- Carries a hinged vacuum door and its air cylinder off a chamber wall. 120 a year, clean-room air.
- Datum: x from the slot's middle, z up with the wall at z = 101.6, y from the face that seats the bearing blocks.
- Wall: three M5 screws at x = -102.6, -8.6 and 85.4, 6.35 behind the seat face.
- Far bearing block: M4 at x = -109.55 and -93.7, z = 41.5 and 54.2; 4 mm dowels at x = -101.6, z = 47.8 and 68.
- Corner bearing block: M4 at x = 93.7, z = 41.5 and 54.2; M5 from behind at x = 109.55, z = 68 and 87; dowels at x = 93.7, z = 31.5 and 64.
- Side plate and leg, against the end at x = 114.3: M5 at z = 16, 28, 41 and 52, dowels at z = 7 and 61, all 6.35 behind the seat face.
- A 1.5 mm hex key passes at x = ±55, at z = 32 under the seat face, falling 10 degrees rearwards.
- Load: 365 N away from the wall, 73 mm from the wall screws: 280 N of steady push at peak air pressure, and the shock of the door's landing.

Every neighbour meets this part on one flat face, one edge or one end, so a plain plate does the job. I mill it from 6061-T6 plate to 12.7 thick and nickel plate it. With M5 threads in the middle of the edge, that leaves 3.85 mm of metal on each side.

The door's push tries to lever the plate off the wall. About the chamfered rear edge, 365 x 78.2 / 5.55 is about 5.1 kN, or 1.7 kN a screw, so I make those threads 12 deep.

Only the leg needs the full 101.6 height. Over the rest I stop the plate at z = 35, or at 25.4 under the corner bearing block, which clears the hex key by about 2 mm and saves about 240 g. A tab 24.3 wide stays at the corner for the lowest leg screw and a dowel. The leg's dowels are 54 apart, so they hold its angle well. The holes in the end are drilled in a jig.

CAD program (OpenSCAD, mm):

```openscad
// Back plate. Here y = 0 is the rear face; the face that seats the bearing blocks is y = 12.7.

$fn = 96;
eps = 0.01;

PITCH = 0.8;                        // M5
CLEAR = 5.5;
DOWEL_PRESS = 3.98;
DOWEL_DRILL = 3.8;
DOWEL_ROOM = 0.5;
REAM_SHORT = 0.7;
EDGE = 0.8;                         // chamfer on the top rear edge, at the wall
PLATE_L = 228.6;
PLATE_T = 12.7;
PLATE_H = 101.6;
PLATE_END = PLATE_L / 2;
RELIEF_Z = 35;
RELIEF_X = 73.5;
RELIEF_R = 9;
STEP_Z = 25.4;
TAB_X = 90;
TAB_R = 3.5;                        // the inside corner keeps the cutter's radius
MOUNT_PITCH = 94;
MOUNT_FIRST = 11.7;
MOUNT_DEPTH = 12;
MOUNT_XS = [for (k = [0:2]) -PLATE_END + MOUNT_FIRST + k * MOUNT_PITCH];
BLOCK_T = 9.5;
BLOCK_MID = PLATE_END - BLOCK_T / 2;
FOOT_SCREW_X = 93.7;
FOOT_SCREW_ZS = [41.5, 54.2];
FAR_SCREWS = [for (x = [BLOCK_MID, FOOT_SCREW_X], z = FOOT_SCREW_ZS) [-x, z]];
CORNER_SCREWS = [for (z = FOOT_SCREW_ZS) [FOOT_SCREW_X, z]];
FRONT_SCREWS = [[BLOCK_MID, 68], [BLOCK_MID, 87]];
FAR_DOWELS = [[-101.6, 47.8], [-101.6, 68]];
CORNER_DOWELS = [[FOOT_SCREW_X, 31.5], [FOOT_SCREW_X, 64]];
DOWEL_IN = 6;                       // half of a block's dowel
// in the plate's end
LEG_SCREW_ZS = [16, 28];
STOP_SCREW_ZS = [41, 52];
LEG_DOWEL_ZS = [7, 61];
END_TAP = 13.5;
END_DOWEL_IN = 11.6;

// The arc that rounds an inside corner at (x, z), open to the lower left.
function inside_corner(x, z, r) =
    [for (a = [90:-360 / $fn:0]) [x - r + r * cos(a), z - r + r * sin(a)]];

PLATE_OUTLINE = concat(
    [[-PLATE_END, RELIEF_Z]],
    inside_corner(RELIEF_X, RELIEF_Z, RELIEF_R),
    [[RELIEF_X, STEP_Z]],
    inside_corner(TAB_X, STEP_Z, TAB_R),
    [[TAB_X, 0], [PLATE_END, 0], [PLATE_END, PLATE_H], [-PLATE_END, PLATE_H]]
);

// Places on the top, front and end faces, with z pointing out of the plate.
module on_top(x) {
    translate([x, PLATE_T / 2, PLATE_H]) children();
}

module on_front(p) {
    translate([p[0], PLATE_T, p[1]]) rotate([-90, 0, 0]) children();
}

module on_end(z) {
    translate([PLATE_END, PLATE_T / 2, z]) rotate([0, 90, 0]) children();
}

module drilled(d, depth) {
    translate([0, 0, -depth]) cylinder(d = d, h = depth + eps);
}

function tap_drill_depth(depth) = depth + 3 * PITCH;

// A blind thread, and the drilled run-out under it.
module tapped(d, depth) {
    drilled(d, depth);
    drilled(d - PITCH, tap_drill_depth(depth));
}

// A blind reamed hole, a little deeper than its dowel.
module dowel_hole(d, depth) {
    drilled(d, depth + DOWEL_ROOM);
    drilled(DOWEL_DRILL, depth + DOWEL_ROOM + REAM_SHORT);
}

module top_rear_chamfer() {
    rotate([90, 0, 90])
        linear_extrude(PLATE_L + 2 * eps, center = true)
            polygon([
                [-eps, PLATE_H - EDGE - eps],
                [EDGE + eps, PLATE_H + eps],
                [-eps, PLATE_H + eps]
            ]);
}

difference() {
    translate([0, PLATE_T, 0])
        rotate([90, 0, 0])
            linear_extrude(PLATE_T)
                polygon(PLATE_OUTLINE);

    top_rear_chamfer();

    for (x = MOUNT_XS)
        on_top(x) tapped(5, MOUNT_DEPTH);

    for (p = concat(FAR_SCREWS, CORNER_SCREWS))
        on_front(p) drilled(4, PLATE_T + eps);

    for (p = FRONT_SCREWS)
        on_front(p) drilled(CLEAR, PLATE_T + eps);

    for (p = concat(FAR_DOWELS, CORNER_DOWELS))
        on_front(p) dowel_hole(DOWEL_PRESS, DOWEL_IN);

    for (z = concat(LEG_SCREW_ZS, STOP_SCREW_ZS))
        on_end(z) tapped(5, END_TAP);

    for (z = LEG_DOWEL_ZS)
        on_end(z) dowel_hole(DOWEL_PRESS, END_DOWEL_IN);
}
```
